This is the outer cover of a transformer coil. It holds the last winding in place and guards it from the core's outer legs and from handling.

With the coil's centre as datum, the winding's flat sides lie at 40.9 mm and its bowed ends reach 57.1 mm. The bobbin's flanges are 60.2 mm apart and end at 57.3 mm. On the flat sides, lined core legs stand at 44.15 mm, and the coil has to slide between them.

Sleeved leads run out along open slots through the upper flange and turn up past its edge, up to 17.75 mm either side of the middle. They need a soft support below them, out to about that edge. Their solder joints lie above the flange and must stay open. The cover goes through a varnish bake and then runs at 120 °C. Yearly need: 10,000.

Polyester tape, wound directly on the blocked coil, can be tight on the sides and still carry padding at the ends.

On the flat sides it builds up only 0.4 mm, and 0.6 mm where one turn laps the next. The coil then stands at 41.5 mm at most, 2.6 mm from the lined legs.

At the bowed ends, padding under the tape grows from bottom to top. The cover is 0.6 mm thick at the lower flange and 2.4 mm at the upper one, measured at the middle. That brings it to 59.5 mm there, and to 57.2 mm below the outermost leads, just inside the flange's edge.

It goes on in three turns from the bottom up, each about 20 mm high and lapping over the one below. The top edge stops at the flange, so the solder joints stay open.

The model, in CadQuery:

```python
"""Wrap."""

from math import cos, radians, sin
import cadquery as cq

LEG = 22.2
WINDOW_H = 3 * LEG
PACK_T, PACKS = 2.6, 27  # five sheets a pack, at a stacking factor of 0.96
STACK = PACKS * PACK_T
LINER_T = 0.25
WINDOW_PLAY = 0.5  # lets the joints of the core close
BOBBIN_H = WINDOW_H - 2 * LINER_T - WINDOW_PLAY
BORE_X, BORE_Y = STACK + 0.4, 2 * LEG + 0.4
TUBE_X = BORE_X + 3.6
TUBE_Y = BORE_Y + 3.2
TUBE_R = 2
FLANGE_T = 2.7
COIL_H = BOBBIN_H - 2 * FLANGE_T
BUILDS, BOWS = (8.9, 0.6, 3.6, 0.2, 3.6, 0.4), (0, 8, 8, 12, 12, 16, 16)
WRAP = (sum(BUILDS[:-1]), BOWS[-2]), (sum(BUILDS), BOWS[-1])
WRAP_LAP = 0.2
WRAP_BOW = (16, 18, 21, 26)  # from the bottom up; its top edge stops at the flange and leaves the solder joints open


def coil_outline(build, bow, z=0):
    x, y, r, bow = TUBE_X / 2 - TUBE_R, TUBE_Y / 2 - TUBE_R, TUBE_R + build, radians(bow)
    tip_x, tip_y = x + r * cos(bow), y + r * sin(bow)
    mid = (radians(90) + bow) / 2
    mid_x, mid_y = x + r * cos(mid), y + r * sin(mid)
    side_x = tip_x + tip_y / sin(bow) * (1 - cos(bow))
    outline = cq.Workplane("XY", origin=(0, 0, z)).moveTo(-x, y + r)
    for s in 1, -1:
        outline = (
            outline.lineTo(s * x, s * (y + r))
            .threePointArc((s * mid_x, s * mid_y), (s * tip_x, s * tip_y))
            .threePointArc((s * side_x, 0), (s * tip_x, -s * tip_y))
            .threePointArc((s * mid_x, -s * mid_y), (s * x, -s * (y + r)))
        )
    return outline.close()


# It lies on the coil and is padded toward the leads; each turn laps over the one below. Its creases are left off
turn, build = COIL_H / (len(WRAP_BOW) - 1), WRAP[1][0]
wrap = cq.Workplane("XY")
for k, (below, above) in enumerate(zip(WRAP_BOW, WRAP_BOW[1:])):
    z = k * turn - COIL_H / 2
    bottom = coil_outline(build + WRAP_LAP, below, z)
    top = coil_outline(build, above, z + turn)
    wrap = wrap.union(cq.Workplane(obj=cq.Solid.makeLoft([bottom.val(), top.val()])))
wrap = wrap.cut(coil_outline(*WRAP[0]).extrude(COIL_H, both=True))

result = wrap
```
